- Floor of a robot's head, which holds all that lies inside. Datum: top of the neck yoke, middle plane; y backward, z up.
- Yoke: M3 at (±16, 16) and (±16, 32). Skull front: 2.9 mm screws from below at (±40, −52).
- Eye frame and lids: Ø3 pins along x at y −61.5, z 42. The frame ends at x ±9.3, the lids begin at x ±12.9.
- Four servos: ears at x ±28.6, shafts at y −11.5, z 16 and 42; ear holes 8.5 before and 19.5 behind the shaft.
- Jaw: Ø3 pins at y −11.5, z −10; its arms fill x 31 to 35. Its link comes up through the floor at (−17, −25).
- Helmet: 2.9 mm screws at x ±62, y −6.7 and 50.7, z 16.9.
- Circuit board: back face y 70; screws x ±14, z 28 and 89.
- Servo decks: z 82, M3 at (0, −19) and (±57, 36).
- Cords pass down at x ±47, y −41 to −29; the cable at (0, 50).
- Head 3.5 kg; 40 a year.

The mounts point along all three axes, and eyes, jaw and servos must line up with each other. I make them one piece in sintered PA12, which needs no assembly jig and no mould with slides.

A 4 mm floor carries everything. Pairs of 5 mm thick uprights hold the servos by their ears. Lugs 3 mm thick hold the eye pins, and lugs 5.7 mm thick hang below for the jaw, just outside its arms. Three Ø9 pillars carry the decks on threaded inserts. The board and the helmet use screws that form their own thread.

Openings in the floor pass the jaw's link, the mouth's cords on both sides, and the cable at the back. The floor is 124 mm wide, so the helmet's posts stand on its edge.

The model, in build123d:

```python
"""Skull base. Here z counts from the ground: the top of the neck yoke lies at 1504."""

import math
from build123d import *

NECK_Y = 24
BOND = 0.1
FAR = 400
ADD = Mode.ADD
CUT = Mode.SUBTRACT
BOTH = (1, -1)
VIEWS = {"X": Plane.YZ, "Y": Plane.XZ, "Z": Plane.XY}  # sketches in (y, z), (x, z) and (x, y)
AXES = {"X": Vector(1, 0, 0), "Y": Vector(0, 1, 0), "Z": Vector(0, 0, 1)}


def sin(angle):
    return math.sin(math.radians(angle))


def cos(angle):
    return math.cos(math.radians(angle))


def polar(radius, angle, centre=(0, 0)):
    return centre[0] + radius * cos(angle), centre[1] + radius * sin(angle)


def outline(points, r=0):
    """A polygon of (u, v) or (u, v, radius), with its corners rounded by r where they name no radius."""
    corners, runs = [Vector(p[0], p[1]) for p in points], []
    for k, p in enumerate(corners):
        radius = points[k][2] if len(points[k]) > 2 else r
        back, on = corners[k - 1] - p, corners[(k + 1) % len(corners)] - p
        a, b = back.normalized(), on.normalized()
        half = math.acos(max(-1, min(1, a.dot(b)))) / 2
        if not radius or half > 1.56:
            runs.append((p,))
            continue
        reach = min(radius / math.tan(half), 0.499 * back.length, 0.499 * on.length)
        radius = reach * math.tan(half)
        runs.append((p + a * reach, p + (a + b).normalized() * (radius / math.sin(half) - radius), p + b * reach))
    edges = []
    for run, following in zip(runs, runs[1:] + runs[:1]):
        if len(run) == 3:
            edges.append(Edge.make_three_point_arc(*run))
        edges.append(Edge.make_line(run[-1], following[0]))
    face = Face(Wire(edges))
    return face if face.normal_at().Z > 0 else -face


def both_sides(half):
    """The points of a symmetric outline from those with u >= 0."""
    return [*half, *((-p[0], *p[1:]) for p in reversed(half) if p[0])]


def rect(u0, u1, v0, v1, r=0):
    return outline([(u0, v0), (u1, v0), (u1, v1), (u0, v1)], r)


def disc(d, at=(0, 0)):
    return Face(Wire.make_circle(d / 2, Plane((*at, 0))))


def belt(*circles):
    """The outline of a belt round circles (u, v, radius), taken counter-clockwise; it runs on the inside of one with a negative radius."""
    ways = []
    for a, b in zip(circles, circles[1:] + circles[:1]):
        span = math.hypot(b[0] - a[0], b[1] - a[1])
        ways.append(math.degrees(math.atan2(b[1] - a[1], b[0] - a[0]) - math.acos((a[2] - b[2]) / span)))
    edges = []
    for k, (u, v, radius) in enumerate(circles):
        come, go, after = ways[k - 1], ways[k], circles[(k + 1) % len(circles)]
        sweep = (go - come) % 360 - (360 if radius < 0 else 0)
        edges.append(Edge.make_three_point_arc(*(polar(radius, come + sweep * t, (u, v)) for t in (0, 0.5, 1))))
        edges.append(Edge.make_line(polar(radius, go, (u, v)), polar(after[2], go, after)))
    return Face(Wire(edges))


def slot(a, b, d):
    return belt((*a, d / 2), (*b, d / 2))


def pad(axis, sketches, lo=-FAR, hi=FAR, mode=ADD):
    """Extrudes one sketch, or a list of them, in the part that is being built."""
    sketches = sketches if isinstance(sketches, list) else [sketches]
    extrude([(VIEWS[axis] * s).translate(AXES[axis] * lo) for s in sketches], hi - lo, dir=AXES[axis], mode=mode)


def pocket(axis, sketches, lo=-FAR, hi=FAR):
    pad(axis, sketches, lo, hi, CUT)


def holes(axis, d, points, lo=-FAR, hi=FAR):
    pocket(axis, [disc(d, p) for p in points], lo, hi)


CLEAR = {2: 2.4, 2.5: 2.9, 3: 3.4, 4: 4.5, 5: 5.5, 6: 6.6}  # clearance holes
HEAD_FLOOR, YOKE_SCREWS = 1504, [(x, NECK_Y + y) for x in (-16, 16) for y in (-8, 8)]
EYE = (33, -61.5, 1546)
EAR = (22, 1541)
HELMET_SCREWS = [polar(35, angle, EAR) for angle in (215, 325)]
HELMET_SEAT = 62
MICRO = (6, -6, 17, -16)
MICRO_EARS = [(0, -8.5), (0, 19.5)]
HEAD_DECK = HEAD_FLOOR + 4
RACK_X, RACK_Y, RACK_Z = 28.6, -11.5, (1520, EYE[2])  # the ears of the servos for the lids (above), and for the eyes' pitch and the jaw (below)
JAW_AT = (RACK_Y, 2 * RACK_Z[0] - RACK_Z[1])
JAW_LUG = (35.3, 41)
FACE_DECKS = (1586, 1618)
PILLARS = [(0, -19), (-57, 36), (57, 36)]
SERVO_BOARD_AT = (0, 70, 1566)
SERVO_BOARD_HOLES = [(x, z) for x in (-14, 14) for z in (-34, 27)]
SKULL_SCREWS = [(-40, -52), (40, -52)]

_, eye_y, eye_z = EYE
with BuildPart() as base:
    pad("Z", outline(both_sides([(0, -70), (30, -66, 10), (48, -52, 10), (56, -26, 6), (HELMET_SEAT, -16, 4), (HELMET_SEAT, 58, 6), (44, 80, 10), (0, 80)])), HEAD_FLOOR, HEAD_DECK)
    pocket("Z", [rect(-22, -12, -42, -16, 2), rect(12, 22, -42, -16, 2), rect(-22, 22, 41, 62, 5), *(rect(*sorted((s * 43, s * 70)), -44, -20, 3) for s in BOTH)], HEAD_FLOOR, HEAD_DECK)
    for s in BOTH:
        span = lambda *xs: sorted(s * x for x in xs)
        pad("X", belt((eye_y, eye_z, 4), (eye_y - 4, HEAD_DECK - 1, 1.5), (eye_y + 12, HEAD_DECK - 1, 1.5)), *span(9.6, 12.6))
        pad("X", [rect(RACK_Y + a, RACK_Y + b, HEAD_FLOOR, RACK_Z[1] + 6) for a, b in ((-12.5, MICRO[1] - 0.2), (MICRO[2] + 0.2, 24))], *span(RACK_X - 5, RACK_X))
        pad("X", slot(JAW_AT, (JAW_AT[0], HEAD_FLOOR - 1), 8), *span(*JAW_LUG))
        pad("X", [slot(p, (p[0], HEAD_DECK + 1), 8) for p in HELMET_SCREWS], *span(HELMET_SEAT - 8, HELMET_SEAT))
        pad("Z", rect(*span(10, 18), SERVO_BOARD_AT[1], SERVO_BOARD_AT[1] + 8, 1.5), HEAD_FLOOR, 1602)
        holes("X", 2.3, HELMET_SCREWS, *span(HELMET_SEAT - 8, HELMET_SEAT))
        holes("X", 1.7, [(RACK_Y + y, z) for _, y in MICRO_EARS for z in RACK_Z], *span(RACK_X - 5, RACK_X))
    pad("Z", [disc(9, p) for p in PILLARS], HEAD_FLOOR, FACE_DECKS[0])
    holes("Z", 4, PILLARS, FACE_DECKS[0] - 7.5, FACE_DECKS[0])
    holes("X", 3 + BOND, [(eye_y, eye_z), JAW_AT])
    holes("Y", 2.3, [(x, SERVO_BOARD_AT[2] + z) for x, z in SERVO_BOARD_HOLES], SERVO_BOARD_AT[1], FAR)
    holes("Z", CLEAR[3], YOKE_SCREWS + SKULL_SCREWS, HEAD_FLOOR, HEAD_DECK)

result = base.part
```
